On the positive end of a lithium cell, the can's rim is the negative pole, and a flat metal tab with a 15.4 mm head runs from the central button out across that rim. A part is needed that keeps the two apart for the battery's life, in air of up to 40 °C and through 30 g shocks. The end face is flat out to 17.6 mm diameter, the button is 7.5 mm across and stands 0.3 mm high, and the tab must still lie on the button; 1,000,000 are needed a year.

A short here would join the cell's two poles directly, so the flat face around the button is covered almost to its edge.

Fish paper resists being cut through by the tab's edge, and with an adhesive back it stays in place while the tab is welded. Bore and rim are die-cut in one stroke, so they stay concentric.

The ring is 0.25 mm thick, less than the button's 0.3 mm, so the tab touches the button first. The outside diameter of 17.5 mm stays on the flat face while the ring is centred to 0.05 mm. The 9 mm bore clears the button by 0.75 mm all round, and leaves a web 4.25 mm wide. That clearance can't all be used for placing: a ring 0.75 mm off centre would leave 0.8 mm of the flat face bare on one side, perhaps under the tab. The ring is therefore placed with a nest that centres on the can, to within 0.2 mm, which leaves at most 0.25 mm bare.

CAD program (CadQuery, mm):

```python
"""Terminal ring. Covers the can's rim where the positive tab crosses it."""

import cadquery as cq

RING_D, RING_BORE, PAPER_T = 17.5, 9, 0.25

result = (
    cq.Workplane("XY")
    .circle(RING_D / 2)
    .circle(RING_BORE / 2)
    .extrude(PAPER_T)
)
```
